- A reach truck's mast rolls along two rails. This part shuts the front end of one rail so that the mast can't leave it if the reach cylinder's pin is missing.
- The rail is a steel channel lying on its side: 108 high inside, 35 deep inside, with 20 thick flanges.
- The front roller is 107.4 in diameter and 30 wide, flush with the flanges' free edges. At full reach its centre is 92 behind the rail's front end, and it must not touch the part.
- Load: a 2,035 kg mast and pallet, shared by two rails. The cylinder moves them at 80 mm/s. With the pin missing they roll free, and when the truck brakes they can reach the part at its full travel speed of 1.64 m/s.
- The mast is fitted and removed through this end, so the part must come out with hand tools.
- Need: 400 a year.

At full reach the roller's front is 92 − 53.7 = 38.3 mm from the rail's end. A block 30 mm long fits there, 3.3 mm ahead of the roller and 5 mm inside the rail. In normal use it is never touched.

While the truck stands, the energy to catch is ½ × 2,035 × 0.08² = 6.5 J for both rails, so a plain piece of S355 flat bar is ample. It is 25 mm wide, to meet most of the roller's 30 mm face, and sawn to 107.4 mm, which slips between the flanges with 0.6 mm to spare.

Each end has an M10 thread 20 mm deep. One screw through each flange holds the block, and both come out from outside the rail when the mast has to be removed. Sawing and two drilled ends are all the work it needs.

The part does not hold a loose mast on a moving truck. Braking from 1.64 m/s leaves ½ × 2,035 × 1.64² = 2,740 J to catch, or 1,370 J a rail. A block's two M10 screws, in class 8.8, shear at about 56 kN together and would have to give 24 mm to take that. So the controller's designer is asked to make the truck refuse to drive after switch-on until the cylinder has moved the mast 50 mm each way, and after any reach stroke that the mast doesn't follow. The truck's reach encoder measures the mast's own travel, so it shows whether the mast follows. The forks must first be raised at least 50 mm: lower down, the end of an unpinned rod meets their frame after 40 mm and can push the mast out as if it were pinned. On the way, only the pin's circlip and set screws keep it in.

CAD program (FreeCAD, mm):

```python
"""Rail stop. Stands between the rail's flanges and shuts the rollers in."""

import FreeCAD as App
import Part
from FreeCAD import Vector

PITCH = {3: 0.5, 4: 0.7, 5: 0.8, 6: 1, 8: 1.25, 10: 1.5, 12: 1.75, 16: 2}
CORE = {3: 2.5, 4: 3.3, 5: 4.2, 6: 5, 8: 6.8, 10: 8.5, 12: 10.2, 16: 14}
ROLLER_PLAY = 0.6
RAIL_H = 148
RAIL_T = 20
STOP_BLOCK = (25, 30, RAIL_H - 2 * RAIL_T - ROLLER_PLAY)
Z = Vector(0, 0, 1)
NZ = Vector(0, 0, -1)


def rod(d, length, point=Vector(0, 0, 0), way=Z):
    """A cylinder from a point along a way."""
    return Part.makeCylinder(d / 2, length, point, way)


def block(size, point=Vector(0, 0, 0)):
    """A box that stands on a point."""
    return Part.makeBox(*size, point - Vector(size[0] / 2, size[1] / 2, 0))


def drilled(d, depth, point, way):
    """A blind hole that ends in the drill's point."""
    tip = Part.makeCone(d / 2, 0, 0.3 * d, point + way * depth, way)
    return rod(d, depth, point, way).fuse(tip)


def tapped(d, depth, point, way):
    """A blind thread, drilled three pitches deeper."""
    core = drilled(CORE[d], depth + 3 * PITCH[d], point, way)
    return rod(d, depth, point, way).fuse(core)


stop = block(STOP_BLOCK)
stop = stop.cut(tapped(10, 20, Vector(0, 0, 0), Z))
stop = stop.cut(tapped(10, 20, Vector(0, 0, STOP_BLOCK[2]), NZ))

result = stop.removeSplitter()
Part.show(result)
```
